Last in a robot arm comes the housing that carries the tool flange. Datum is its seat on the cone before it, which has a 77 mm spigot, a 95 mm rim, eight M3 screws on a 62 mm circle and a 3 mm dowel on that circle. Toward the tool, a flange disc 90 mm across and 6 thick, with a 74 mm pilot, seats at 23.5 mm; it has six M3 screws on an 82 mm circle, a dowel and an O-ring. A tool socket with an M16 × 1.5 thread and a 19 mm hexagon looks out sideways at 13 mm.

Toward the arm, a translucent 95 mm light ring bears on this piece at 2.5 mm before the datum, with a thin ring of lamps inside it. A 71 mm circuit board stands inside on two posts 63 mm apart, and the lamps' wires must reach it. Peak moment is 48 N m, with coolant splash. 1,000 a year.

Nearly every seat is round and on one axis, so it is turned from 6061-T6 tube, then drilled and milled, and anodised against coolant.

The outside is 95 mm, flush with cone and light ring. The bore is 74 mm for the flange's pilot. The 10.5 mm wall between them has a use: it takes the six M3 threads and about 9 mm of M16 thread for the socket. A 22 mm spot face gives the socket's hexagon a flat seat.

A 3.5 mm web at the datum takes the eight screws, which pass on through the cone, and two M2.5 threads for the board's posts. At 48 N m the most loaded flange screw sees about 2 × 48,000 / (6 × 41) = 390 N.

On the arm's side a shelf holds the lamps' board behind a thin lip for the light ring. A 6 mm slot leads from there into the bore for the wires. The bore's edge is chamfered to hold the O-ring.

The model, in CadQuery:

```python
"""Head body. The datum, its seat on the cone, lies at z = 39 (HEAD_JOINT); the tool is toward +z, and the socket looks along +x."""

import math
import cadquery as cq

PITCH = {2: 0.4, 2.5: 0.45, 3: 0.5, 4: 0.7, 5: 0.8, 6: 1, 8: 1.25, 16: 1.5, 20: 1.5}
CLEAR = {2: 2.2, 2.5: 2.7, 3: 3.4, 4: 4.5, 5: 5.5, 6: 6.6, 8: 9}
FIT = 0.02
DOWEL = (3, 6)
DOWEL_SEAT = 3.5
M3_THREAD = 7
DOWEL_PRESS = 0.02
RIM_ANGLES = [45 + 90 * k + side * 11 for k in range(4) for side in (-1, 1)]

# the small drive
FLANGE, CUP, RACE, PLATE, LINK_FLANGE = 5, 14, 9, 6, 5
RIM_SCREW_R, RIM_R = 31, 27.5
Z_PLATE = FLANGE + CUP + RACE + PLATE
WINDOW_R = RIM_R + 0.8

HEAD_R = 47.5
LIGHT_BOTTOM = 36.5
HEAD_END = 68.5
HEAD_JOINT = Z_PLATE + LINK_FLANGE
HEAD_SPIGOT_R, HEAD_LIP_R, HEAD_WEB, HEAD_BORE_R, LIGHT_SEAT = 38.5, 45.5, 3.5, 37, 1
LIGHT_SLOT_R, LIGHT_SLOT_WIDTH, LIGHT_SLOT_END = 41.5, 6, 57
SOCKET_Z = 52
SOCKET_FACE = 46
SOCKET_SPOT = 22
FLANGE_R = 45
FLANGE_DISC = 6
FLANGE_SCREW_R = 41
FLANGE_SCREWS = range(30, 360, 60)
O_RING = 1
CONE_DOWEL_ANGLE, FLANGE_DOWEL_ANGLE = 225, 60  # dowels clock the body to the cone and the flange to the body
TOOL_BOARD_POST_R, TOOL_BOARD_SCREW = 31.5, 2.5


def circle_of(r, angles):
    return [(r * math.cos(math.radians(a)), r * math.sin(math.radians(a))) for a in angles]


def profile(*corners):
    """A closed outline in XZ; a third number at a corner chamfers it."""
    points = []
    for k, corner in enumerate(corners):
        here, beside = cq.Vector(*corner[:2]), (corners[k - 1], corners[(k + 1) % len(corners)])
        points += [here + (cq.Vector(*c[:2]) - here).normalized() * corner[2] for c in beside] if len(corner) > 2 else [here]
    return cq.Workplane("XZ").polyline(points).close()


def drill(body, points, z, d, depth):
    return body.copyWorkplane(cq.Workplane("XY", origin=(0, 0, z))).pushPoints(points).hole(d, depth)


def tap(body, points, z, d, depth):
    """Blind threads, drilled two pitches deeper."""
    body = drill(body, points, z, d, depth)
    return drill(body, points, z, d - PITCH[d], depth + 2 * PITCH[d])


def ream(body, points, z, d, depth):
    """Blind dowel holes, drilled 1 deeper."""
    body = drill(body, points, z, d, depth)
    return drill(body, points, z, round(d) - 0.2, depth + 1)


shelf, web, step = HEAD_JOINT - LIGHT_SEAT, HEAD_JOINT + HEAD_WEB, HEAD_END - FLANGE_DISC
body = profile(
    (WINDOW_R, HEAD_JOINT), (HEAD_SPIGOT_R, HEAD_JOINT), (HEAD_SPIGOT_R, shelf), (HEAD_LIP_R, shelf), (HEAD_LIP_R, LIGHT_BOTTOM, 0.3),
    (HEAD_R, LIGHT_BOTTOM), (HEAD_R, HEAD_END, 1.2), (FLANGE_R, HEAD_END, 0.3), (FLANGE_R, step), (HEAD_BORE_R, step, 1.4 * O_RING), (HEAD_BORE_R, web), (WINDOW_R, web),
).revolve(360, (0, 0, 0), (0, 1, 0))

body = drill(body, circle_of(RIM_SCREW_R, RIM_ANGLES), web, CLEAR[3], HEAD_WEB)
body = drill(body, circle_of(TOOL_BOARD_POST_R, (90, 270)), web, TOOL_BOARD_SCREW, HEAD_WEB)
body = tap(body, circle_of(FLANGE_SCREW_R, FLANGE_SCREWS), step, 3, M3_THREAD)
body = drill(body, circle_of(RIM_SCREW_R, [CONE_DOWEL_ANGLE]), web, DOWEL[0] + FIT, HEAD_WEB)
body = ream(body, circle_of(FLANGE_SCREW_R, [FLANGE_DOWEL_ANGLE]), step, DOWEL[0] - DOWEL_PRESS, DOWEL_SEAT)

# way for the lamps' wires
light_slot = (
    cq.Workplane("XY", origin=(4 - LIGHT_SLOT_R, 0, LIGHT_BOTTOM))
    .slot2D(8 + LIGHT_SLOT_WIDTH, LIGHT_SLOT_WIDTH)
    .extrude(LIGHT_SLOT_END - LIGHT_BOTTOM)
)
body = body.cut(light_slot)

socket = cq.Workplane("YZ", origin=(SOCKET_FACE, 0, SOCKET_Z))
body = body.cut(socket.circle(SOCKET_SPOT / 2).extrude(3))
body = body.cut(cq.Workplane(socket.plane).circle(16 / 2).extrude(-12))

result = body
```
